Design the pinion that turns a toy robot's head and slips when a child twists it. It runs on a 5.4 mm acetal spindle, whose flange carries six dogs, 2 mm wide at the root, 0.6 at the crest and 0.7 high, between radii of 3.9 and 6.5 mm. Heights count from that flange's face: the acetal neck gear (36 teeth, module 0.8, profile shift −0.3) has its teeth from 5.1 to 9.9 mm, on an axis 19.2 mm away, and a spring 7.4 mm across presses down with 4.6 N from a washer at 14.1 mm, needing 5 mm of length when seated. Slip is wanted at about 75 mN m, greased, and a gear ratio of 3:1. One per robot, 100,000 a year.

Twelve teeth give 3:1. A shift of +0.3 avoids undercut at so few teeth and balances the gear's −0.3, so the 19.2 mm centre distance holds. The part is injection moulded in PA6, which runs well against both acetal neighbours.

A 13 mm flange, 1.8 mm thick, has six grooves with the same 45° flanks as the dogs. They are 0.1 mm deeper than the dogs are high, so the flanks carry and not the crests, and 1 mm of flange remains behind them. When the clutch slips, the whole pinion climbs 0.7 mm against the spring. Its teeth therefore run from 1.8 to 9.1 mm: they overlap the gear by 4.0 mm when seated and 4.7 mm when lifted.

At slip a tooth carries 75/4.8 = 16 N. The bore is 5.44 mm at the top and opens slightly toward the flange for draft, which leaves at least 1.25 mm under the teeth. The top face is the spring's seat.

The model, in build123d:

```python
"""Neck pinion. Its grooves ride up over the spindle's dogs when a hand turns the head, or the head meets a stop.
z counts from the floor under the robot: the face of the spindle's flange lies at z = 163.5."""

import math
from build123d import *

CORE_DRAFT = 0.6  # degrees, where a call names no other; the bore here has 0.5
MODULE, SHIFT, BACKLASH = 0.5, 0.3, 0.06
NECK_MODULE = 0.8
NECK_PINION = 12
SPINDLE_Z = (161.3, 162.1, 163.5, 177.6)
SPINDLE_D = 5.4
DOGS, DOG, DOG_R = 6, (2, 0.6, 0.7), (3.9, 6.5)  # width at root and crest, height; inner and outer radius
PINION_Z = (165.3, 172.6)  # ends of the teeth


def polar(r, degrees, about=(0, 0)):
    return about[0] + r * math.cos(math.radians(degrees)), about[1] + r * math.sin(math.radians(degrees))


def tan(degrees):
    return math.tan(math.radians(degrees))


def spot(pull, across, along, z):
    return Vector(along, across, z) if pull == "x" else Vector(across, along, z)


def outline(corners, grow, place):
    """A wire through corners (u, v, radius), moved outward by grow; place turns (u, v) into a point. Arcs shrink until they fit."""
    points, n = [Vector(*c[:2]) for c in corners], len(corners)
    sides = [points[k] - points[k - 1] for k in range(n)]
    hand = math.copysign(1, sum(points[k - 1].cross(points[k]).Z for k in range(n)))
    turns = [math.atan2(sides[k].cross(sides[(k + 1) % n]).Z, sides[k].dot(sides[(k + 1) % n])) for k in range(n)]
    radii = [c[2] if c[2:] else 0 for c in corners]
    room = [0.97 * sides[k].length / (1e-9 + sum(radii[i] * math.tan(abs(turns[i]) / 2) for i in (k - 1, k))) for k in range(n)]
    trios = []
    for k, turn in enumerate(turns):
        a, b = sides[k].normalized(), sides[(k + 1) % n].normalized()
        tip = points[k] + Vector(a.Y + b.Y, -a.X - b.X) * (hand * grow / (1 + a.dot(b)))
        r = radii[k] and max(radii[k] * min(1, room[k], room[(k + 1) % n]) + grow * math.copysign(1, turn * hand), 0.2)
        back = r * math.tan(abs(turn) / 2)
        trios.append([place(p.X, p.Y) for p in (tip - a * back, tip + (b - a).normalized() * r * (1 / math.cos(turn / 2) - 1), tip + b * back)])
    return Wire([e for k in range(n) for e in (Edge.make_line(trios[k - 1][2], trios[k][0]), *([Edge.make_three_point_arc(*trios[k])] if radii[k] else []))])


def prism(corners, pull, start, end, grow=0, draft=CORE_DRAFT, edge=0):
    """An outline drawn from start to end, narrowing by its draft (widening, if that is negative); edge rounds the far face."""
    place = lambda w: (lambda u, v: Vector(u, v, w)) if pull == "z" else (lambda u, v: spot(pull, u, w, v))
    solid = Solid.make_loft([outline(corners, grow, place(start)), outline(corners, grow - abs(end - start) * tan(draft), place(end))], ruled=True)
    far = solid.faces().sort_by({"x": Axis.X, "y": Axis.Y, "z": Axis.Z}[pull])[-1 if end > start else 0]
    return solid.fillet(edge, far.edges()) if edge > 0.3 else solid


def turned(pull, at, steps):
    """A round body on the axis through at, from steps (place on the axis, radius)."""
    point = lambda w, r: Vector(at[0] + r * 0.6, at[1] + r * 0.8, w) if pull == "z" else spot(pull, at[0] + r * 0.6, w, at[1] + r * 0.8)
    rim = [point(steps[0][0], 0), *(point(*s) for s in steps), point(steps[-1][0], 0)]
    return Solid.revolve(Face(Wire.make_polygon(rim)), 360, Axis(point(0, 0), point(1, 0) - point(0, 0)))


def post(pull, at, start, end, d, draft=CORE_DRAFT):
    """A boss or a core pin, d across at start and growing by its draft toward end."""
    return turned(pull, at, [(start, d / 2), (end, d / 2 + abs(end - start) * tan(draft))])


def gear_teeth(teeth, shift, start, end, module=MODULE, addendum=0.9, pull="x"):
    """An involute spur gear of 20 degrees, with a tooth on its first cross axis."""
    r, angle = module * teeth / 2, math.radians(20)
    base, tip, root = r * math.cos(angle), r + module * (addendum + shift), r - module * (1.25 - shift)
    involute = lambda a: math.tan(a) - a
    half = lambda q: math.degrees((module * (math.pi / 2 + 2 * shift * math.tan(angle)) - BACKLASH) / (2 * r) + involute(angle) - involute(math.acos(min(base / q, 1))))
    point = lambda q, a: Vector(*polar(q, a), start) if pull == "z" else Vector(start, *polar(q, a))
    foot, edges = max(base, root), []
    for a in (k * 360 / teeth for k in range(teeth)):
        for s in (1, -1):
            edges.append(Edge.make_three_point_arc(*(point(q, a + s * half(q)) for q in (foot if foot > root + 0.1 else root, (foot + tip) / 2, tip))))
            edges += [Edge.make_line(point(root, a + s * half(root)), point(foot, a + s * half(root)))] * (foot > root + 0.1)
        edges += [Edge.make_line(point(tip, a - half(tip)), point(tip, a + half(tip))),
                  Edge.make_line(point(root, a + half(root)), point(root, a + 360 / teeth - half(root)))]
    return Solid.extrude(Face(Wire.combine(edges)[0]), (0, 0, end - start) if pull == "z" else (end - start, 0, 0))


def dogs(play=0):
    root, crest, high = DOG
    face, top = SPINDLE_Z[2], high + play
    ridge = prism([(-root / 2 - 0.2, face - 0.2), (root / 2 + 0.2, face - 0.2), (crest / 2 - play, face + top), (play - crest / 2, face + top)], "y", DOG_R[0] - 2 * play, DOG_R[1] + 1, draft=0)
    return [ridge.rotate(Axis.Z, k * 360 / DOGS) for k in range(DOGS)]


face, (low, top) = SPINDLE_Z[2], PINION_Z
with BuildPart() as pinion:
    add(post("z", (0, 0), face, low, 2 * DOG_R[1], 0))
    add(gear_teeth(NECK_PINION, SHIFT, low, top, NECK_MODULE, pull="z").rotate(Axis.Z, 180 / NECK_PINION))
    add(dogs(0.1), mode=Mode.SUBTRACT)
    add(post("z", (0, 0), top, face, SPINDLE_D + 0.04, 0.5), mode=Mode.SUBTRACT)

result = pinion.part
```
